The elbow of a palletizing arm turns on one cross pin, which carries four ball bearings of 10 mm bore and 8 mm width. Measured from the arm's middle, the forearm's two are centred at ±25 mm and the upper arm's two at ±34 mm, so the bearings end at ±38 mm; a lever between them is locked to the pin by a set screw and brings up to 0.6 kN, 16 mm left of the middle. A push rod loads the forearm with up to 1.9 kN, 17 mm right of the middle, and about 90 N acts along the pin, which must keep the stack together. The air is dry and dusty; 200 a year.

Bending between neighbouring bearings is what loads this pin. The right outer bearing takes (1,900 x 51 + 600 x 18) / 68 = 1.58 kN, 9 mm from the next one: 14.3 N m, or about 145 MPa in a 10 mm round. Stainless 303 carries that, turns easily and needs no plating, which would spoil a ground fit.

I turn it from both ends and grind it to 9.99 mm. The bearings slide on by hand, so the arm can be stacked up over the standing pin.

There is a groove at each end, 8 mm in diameter and 1.05 mm wide, for a 1 mm snap-on clip. The grooves begin at ±38.15 mm, which leaves 0.15 mm beyond the bearings. They lie outside the loaded length, so they don't weaken it.

The pin is 82 mm long, with 1.8 mm of metal behind each groove and chamfered ends.

The model, in FreeCAD:

```python
"""Elbow pin."""

import FreeCAD as App
import Part
from FreeCAD import Vector

LEAD_IN = 0.4
SLIP = 0.01  # a ground pin under its bore
PLATE_T = 6
UPPER_IN = 32
UPPER_OUT = UPPER_IN + PLATE_T
PIVOT_BEARING = (10, 26, 8)
MAIN_CLIP = (8, 16, 1)
CLIP_PLAY, CLIP_ROOM, PIN_END = 0.05, 0.15, 3


def half_section(points):
    corners = [Vector(r, 0, z) for r, z in points]
    return Part.Face(Part.makePolygon(corners + corners[:1]))


def grooved_end(radius, groove, end, clip):
    """Outline of a pin from its clip's groove to its chamfered end."""
    far = groove + clip[2] + CLIP_PLAY
    return [(radius, groove), (clip[0] / 2, groove), (clip[0] / 2, far), (radius, far), (radius, end - LEAD_IN), (radius - LEAD_IN, end), (0, end)]


half_width = UPPER_OUT

end = grooved_end((PIVOT_BEARING[0] - SLIP) / 2, half_width + CLIP_ROOM, half_width + PIN_END, MAIN_CLIP)
pin = half_section([(r, -z) for r, z in end[::-1]] + end).revolve(Vector(0, 0, 0), Vector(0, 0, 1), 360)

result = pin
Part.show(result)
```
